Under each wing the blunt front of a 55 mm tube stands out into the airstream and needs a cover, which must come off quickly to reach an electrical plug behind it. At its front end the tube's axis is 11 mm above the wing's flat underside, so 16.5 mm of the tube shows, and it tilts 2.5° down toward the back. The opening for the plug is 48 mm wide and runs 69 mm forward from the tube's end. Two tapped M4 holes lie 39 mm ahead of the tube's end and 29 mm either side of its axis. Speed is 120 km/h, with rain and stone chips. Make 130 a year.

The shape is the lower part of a cone, cut off flat by the wing. It starts about 4 mm deep, 62 mm ahead of the tube, and grows to the tube's own 55 mm, so the air meets a ramp and not a blunt end. A gap of 0.4 mm to the tube keeps the two from rubbing.

Round the cone runs a flat flange, 1.5 mm thick and 67 mm wide. It laps the opening by 9.5 mm at each side and 8 mm in front, which keeps most of the rain out. Two 4.5 mm holes take the screws, far enough out for their heads to clear the cone.

It is a thin hollow shell with a sloping cut, needed 130 times a year, so I print it in PA12, with no mould to pay for. Nylon also shrugs off stone chips. It is painted.

The part in CadQuery (millimetres):

```python
"""Boom nose. Fairs the front of the tube (the boom's socket), and comes off for the electrical plug.

x is measured from the tube's axis, y aft from the wing's leading edge, and z up from the wing's flat underside. The tube's front end is at y = 261.4.
"""

import cadquery as cq

SEAM = 0.4
CLEAR = {3: 3.4, 4: 4.5, 5: 5.5, 6: 6.6, 8: 9}  # ISO 273 clearance holes
WING_Y = 1400
WING_Z = 893
CHORD = 560
COVER_T = 1.5
BOOM_SLOPE = 2.5
BOOM_START = -1490
SOCKET_R = 27.5
PLUG_FRAME = (33.5, 184)
PLUG_SCREWS = [(x, 222) for x in (-29, 29)]
TAIL_Y = 3150
TAIL_Z = 839
BOOM = cq.Location((0, TAIL_Y - WING_Y, TAIL_Z - WING_Z), (1, 0, 0), -BOOM_SLOPE)
SOCKET = BOOM * cq.Location((0, BOOM_START, 0), (1, 0, 0), -90)  # the front end of the boom's socket, in the wing's frame


def turned(profile):
    """A piece of revolution about the socket's axis from its (radius, z) corners."""
    piece = cq.Workplane("XZ").polyline(profile).close().revolve(360, (0, 0, 0), (0, 1, 0))
    return cq.Workplane(obj=piece.val().moved(SOCKET))


half, front = PLUG_FRAME

plate = (
    cq.Workplane("XY")
    .center(0, (front + CHORD) / 2)
    .rect(2 * half, CHORD - front)
    .extrude(-COVER_T)
    .edges("|Z")
    .fillet(6)
)
screws = cq.Workplane("XY").pushPoints(PLUG_SCREWS).circle(CLEAR[4] / 2).extrude(-COVER_T)

outside = turned([(0, -62), (18, -62), (SOCKET_R, -5), (SOCKET_R, 0), (0, 0)])
inside = turned([(0, -60), (16.5, -60), (SOCKET_R - 2, -5), (SOCKET_R - 2, 0), (0, 0)])

above = cq.Workplane("XY").box(100, CHORD, 50, centered=(True, False, False))
aft = cq.Workplane(cq.Plane(SOCKET)).workplane(offset=-SEAM).rect(100, 100).extrude(CHORD + SEAM)

nose = outside.union(plate.cut(screws)).cut(inside).cut(above).cut(aft)

result = nose
```
